In the winch of a rope-hung cleaning robot, this shaft carries the line drum and takes its torque from a hollow-shaft gear motor. Measured down from the top of the upper bearing plate, which the shaft may not pass, the 12 × 28 × 8 mm ball bearings lie at 1 to 9 and 87.5 to 95.5 mm, the aluminium drum's 12 mm bore at 57 to 85 mm, and the motor's 12 mm bore at 97.5 to 141.5 mm; both bores have keyways for 4 mm keys. The line pulls with 225 N at the drum's middle, the motor gives 15 N m and 21 N m at its peak, spray reaches the winch, and 40 shafts are needed a year.

Since every bore is 12 mm, the shaft can be one slim bar. It is turned in 304 stainless, 143 mm long, and ends 1.5 mm below the upper limit.

A 16 mm collar, 2.5 mm wide, fills the gap between drum and lower bearing and locates both. The lower journal is 12.006 mm for a press fit; the rest is 11.98 mm, so that drum, upper bearing and gear motor slide on. Three circlip grooves hold the drum down, support the upper bearing and secure the motor.

The line bends the shaft most at the drum: 225 × 20.5 × 66 / 86.5 = 3.5 N m. With the keyway cut, that is 27 MPa, and 21 N m add 70 MPa of shear. Together they make 124 MPa, below the 205 MPa or so at which 304 yields.

Both keyways are 20 mm long and 2.5 mm deep, on the same side. At 15 N m a key presses on the hub with 2,500 N / 24 mm² = 104 MPa, which an aluminium drum can bear.

The model, in OpenSCAD:

```openscad
// Drum shaft.

$fn = 96;

DRUM_WIDTH = 18;
DRUM_RIM = 5;
DRUM_L = DRUM_WIDTH + 2 * DRUM_RIM;
LINE_DROP = 71;  // the line meets the drum's middle so far under the top of the upper bearing plate, which is z = 0
JOURNAL_FIT = 0.006;
SHAFT = 12;
SLIDE_FIT = 0.02;
KEY_W = 4;
KEY_L = 20;
KEY_DEPTH = 2.5;
COLLAR_D = 16;
COLLAR_L = 2.5;
BIG_BEARING = [12, 28, 8, 17.1];
BIG_CLIP = [11.5, 1, 1.8, 3.3];
SPIDER_T = 8;
SPIDER_SEAT = 7;
DRUM_Z = -LINE_DROP - DRUM_L / 2;
JOURNAL_Z = DRUM_Z - COLLAR_L;
GEARBOX_Z = JOURNAL_Z - BIG_BEARING[2] - (SPIDER_T - SPIDER_SEAT);
GEARBOX_H = 44;
WORM_Z = -23;
SHAFT_TOP = -1.5;
SHAFT_END = GEARBOX_Z - GEARBOX_H - 4;

// Revolves an outline of [radius, z] about Z.
module turned(points) {
    rotate_extrude() polygon(points);
}

// Closes a turned shape along its axis.
function solid(shape) =
    concat([[0, shape[0][1]]], shape, [[0, shape[len(shape) - 1][1]]]);

// A closed keyway on the +x side of a shaft along Z.
module keyway(z, width = KEY_W, length = KEY_L, floor = SHAFT / 2 - KEY_DEPTH) {
    translate([floor, 0, z])
        rotate([90, 0, 90])
            linear_extrude(width)
                hull()
                    for (side = [-1, 1])
                        translate([0, side * (length - width) / 2])
                            circle(d = width);
}

DRUM_KEY_Z = DRUM_Z + DRUM_L / 2;
GEAR_KEY_Z = GEARBOX_Z + WORM_Z;
UPPER_CLIP_Z = DRUM_Z + DRUM_L;  // over the drum's hub
LOWER_CLIP_Z = GEARBOX_Z - GEARBOX_H - 1 - BIG_CLIP[1];  // under the motor's hollow shaft
TOP_CLIP_Z = SPIDER_SEAT - SPIDER_T - BIG_BEARING[2] - BIG_CLIP[1];  // under the upper bearing
GROOVE_W = BIG_CLIP[1] + 0.1;
DRUM_GROOVES = [LOWER_CLIP_Z - 0.1, UPPER_CLIP_Z, TOP_CLIP_Z - 0.1];
DRUM_KEYS = [[DRUM_KEY_Z, KEY_L], [GEAR_KEY_Z, KEY_L]];
SLIDE_R = (SHAFT - SLIDE_FIT) / 2;
JOURNAL_R = (SHAFT + JOURNAL_FIT) / 2;
DRUM_SHAFT_SHAPE = [
    [SLIDE_R - 0.5, SHAFT_END],
    [SLIDE_R, SHAFT_END + 0.5],
    [SLIDE_R, GEARBOX_Z],
    [JOURNAL_R, JOURNAL_Z - BIG_BEARING[2]],
    [JOURNAL_R, JOURNAL_Z],
    [COLLAR_D / 2, JOURNAL_Z],
    [COLLAR_D / 2, DRUM_Z],
    [SLIDE_R, DRUM_Z],
    [SLIDE_R, SHAFT_TOP - 0.5],
    [SLIDE_R - 0.5, SHAFT_TOP]
];

difference() {
    turned(solid(DRUM_SHAFT_SHAPE));
    for (z = DRUM_GROOVES)
        turned([
            [BIG_CLIP[0] / 2, z],
            [JOURNAL_R, z],
            [JOURNAL_R, z + GROOVE_W],
            [BIG_CLIP[0] / 2, z + GROOVE_W]
        ]);
    for (key = DRUM_KEYS)
        keyway(key[0], length = key[1]);
}
```
